Two identical supports, one on each side of a robot's 60 mm square elbow motor, carry a panel above it, and 3,000 are needed a year. From the motor's axis, each stands on M4 threads at x 48.5, y ±11 at z 0, and meets the panel's underside at z 125, where an M4 screw comes down at x 29, y 0 and nobody can hold a nut below. A third, wider support holds the panel's front end at y -157. A cable conduit tugs at the panel sideways from 95 mm above it; the motor is 80 mm high, and at the foot a cover's inside comes as close as x 54.5.

The foot's screws lie outside the motor and the panel's screw lies above it, so the strip steps inwards as it rises: a Z. Its upright stands at x 35, which leaves 5 mm to the motor. The foot runs out to x 54, just inside the cover.

It is 32 mm wide, and the two foot screws are 22 mm apart, so the foot resists tipping along the arm. Across the arm, the two stays work together through the panel, and the support at its front end helps to hold it against tipping and swaying.

I use 2 mm DC01 steel, laser cut, bent twice and zinc plated. The inside bend radius is 2 mm, one thickness, which this soft sheet takes without cracking. A cast or milled post would cost more and do no better.

The top has a 5.4 mm hole for a clinched M4 nut, so the panel's screw can be driven from above.

The hole's edge is only 1.3 mm from the start of the bend, so a hole cut in the flat sheet would be pulled out of round by the bending, and the nut couldn't be trusted to hold. This hole is therefore drilled and reamed to 5.4 mm after bending, before the zinc goes on. An M4 clinch nut also needs about 7 mm from the hole's centre to the free edge, so the top runs on to x 22, which gives it 7 mm and still leaves 1.2 mm to the conduit's lock nut under the panel.

The model, in OpenSCAD:

```openscad
// Stay.

$fn = 96;

SHEET = 2;
CLEAR_4 = 4.5;
COVER_H = 128;
PANEL_T = 3;
CLINCH_D = 5.4;  // drilled and reamed after bending
STAY_X = 35;
STAY_W = 32;
STAY_FOOT = 54;
STAY_TOP = 22;
STAY_H = COVER_H - PANEL_T;
STAY_HOLES = [48.5, 29];  // holes in foot and top

SIDE_FEET = [-11, 11];

bend_in = SHEET;  // inner bend radius
bend_out = bend_in + SHEET;
foot_bend = [STAY_X + bend_out, bend_out];  // bend centres in x, z
top_bend = [STAY_X - bend_in, STAY_H - bend_out];
eps = 0.01;

function arc(centre, r, from, to, steps = $fn / 4) =
    [for (i = [0 : steps])
        let (a = from + (to - from) * i / steps)
        centre + r * [cos(a), sin(a)]];

module profile() {
    polygon(concat(
        [[STAY_FOOT, 0], [STAY_FOOT, SHEET]],
        arc(foot_bend, bend_in, 270, 180),
        arc(top_bend, bend_out, 0, 90),
        [[STAY_TOP, STAY_H], [STAY_TOP, STAY_H - SHEET]],
        arc(top_bend, bend_in, 90, 0),
        arc(foot_bend, bend_out, 180, 270)
    ));
}

module sheet_hole(d) {
    translate([0, 0, -eps])
        cylinder(d = d, h = SHEET + 2 * eps);
}

difference() {
    rotate([90, 0, 0])
        linear_extrude(height = STAY_W, center = true)
            profile();

    for (y = SIDE_FEET)
        translate([STAY_HOLES[0], y, 0])
            sheet_hole(CLEAR_4);

    translate([STAY_HOLES[1], 0, STAY_H - SHEET])
        sheet_hole(CLINCH_D);
}
```
